Two cast covers close the sides of a robot's forearm, and each needs this part between its rim and the machined face to reach IP54. From the wrist axis along the centreline, the cover's edge has a nose of 31.2 mm radius about a point 20 mm ahead, is 82 mm wide at 12 mm behind and 96.5 mm wide at its square rear end, 171 mm behind; its rim is 3.5 mm thick, and M3 screws pass at 24 mm ahead (27 mm to each side) and 36, 92 and 150 mm behind (37, 40 and 42.5 mm). The middle must stay open for a belt on one side and leads on the other; with two to an arm, 400 are needed a year.

The seal has to follow a long curved rim, yet stay in one piece when a cover is taken off. It is a closed band of 1.2 mm nitrile sheet, cut by laser, so the outline needs no die.

The band is 6.5 mm wide and starts about 0.5 mm inside the cover's edge (0.3 mm at the rear), so it does not show. About 3 mm of the rim's 3.5 mm bears on it, with rubber to spare on the inner side if the gasket shifts. At each screw the band grows into a pad 12 mm across with a 3.2 mm hole, which carries the cover's boss and keeps the gasket in place during fitting.

The screws are turned down until 1 mm is left, a squeeze of 17%. The outline is symmetrical about the centreline, so the same piece fits either side. The belt side sets the size of the pads. Two M3 screws, which hold the belt pulley's bearing housing, lie 9.3 mm from the front cover screws, and pads 14 mm across would overlap their heads by 0.4 mm. At 12 mm the pads clear them by 0.6 mm and still carry the cover's bosses of 11.5 mm; all eight are alike.

On the leads' side a marker is screwed to the forearm's nose, 49.5 mm ahead of the wrist axis. It stands 0.5 mm above the machined face and reaches 1.2 mm under the band, which it would pinch to 0.5 mm, a squeeze of 58%. The marker's designer is asked to take 0.6 mm off its outer side, to bring it 0.1 mm below the face. Until that is done, the gasket doesn't lie flat on this side.

CAD program (CadQuery, mm):

```python
"""Forearm gasket."""

import math
import cadquery as cq

FOREARM = 455
GASKET = 1.2
GASKET_BAND = 6.5
ELBOW_FRONT = 158
NECK_LENGTH = 68
NECK_GAP = 1
ROLL_LENGTH = 51
FOREARM_REAR = ELBOW_FRONT + NECK_LENGTH + NECK_GAP + ROLL_LENGTH - FOREARM
BAND = 6
FOREARM_OUTLINE = [(-215, -41, 10), (-12, 22, 64), (20, 0, 32), (-12, -22, 64), (-215, 41, 10)]
FOREARM_SPOTS = [(x, way * z) for x, z in ((-150, 42.5), (-92, 40), (-36, 37), (24, 27)) for way in (1, -1)]
COVER_INSET = 0.8
SCREW = 3


def outline(circles, inset=0.0):
    """Arcs and tangents round the circles, drawn inset further in."""
    normals, arcs = [], []
    for (u0, v0, r0), (u1, v1, r1) in zip(circles, circles[1:] + circles[:1]):
        normals.append(math.atan2(v1 - v0, u1 - u0) - math.acos((r0 - r1) / math.hypot(u1 - u0, v1 - v0)))
    for k, (u, v, r) in enumerate(circles):
        a, b, radius = normals[k - 1], normals[k], r - inset
        sweep = (b - a) % math.tau
        angles = [a + sweep * f for f in (0, 0.5, 1)]
        arcs.append([(u + radius * math.cos(t), v + radius * math.sin(t)) for t in angles])
    wire = cq.Workplane("XY").moveTo(*arcs[-1][2])
    for start, middle, end in arcs:
        wire = wire.lineTo(*start).threePointArc(middle, end)
    return wire.close()


def plate(band):
    """The gasket's area, band further in from its edge."""
    rear = FOREARM_REAR + BAND + 0.3 + band
    limit = cq.Workplane("XY", origin=(rear, 0, 0)).box(100 - rear, 160, GASKET, centered=(False, True, False))
    return outline(FOREARM_OUTLINE, COVER_INSET + 0.5 + band).extrude(GASKET).intersect(limit)


FOREARM_PAD = 12  # carries the cover's bosses of 11.5, and clears the screw heads of the belt pulley's bearing housing

# A band under the cover's rim, with a pad at each screw
pads = cq.Workplane("XY").pushPoints(FOREARM_SPOTS).circle(FOREARM_PAD / 2).extrude(GASKET)
screws = cq.Workplane("XY").pushPoints(FOREARM_SPOTS).circle((SCREW + 0.2) / 2).extrude(GASKET)
window = plate(GASKET_BAND).cut(pads)

result = plate(0).cut(window).cut(screws)
```
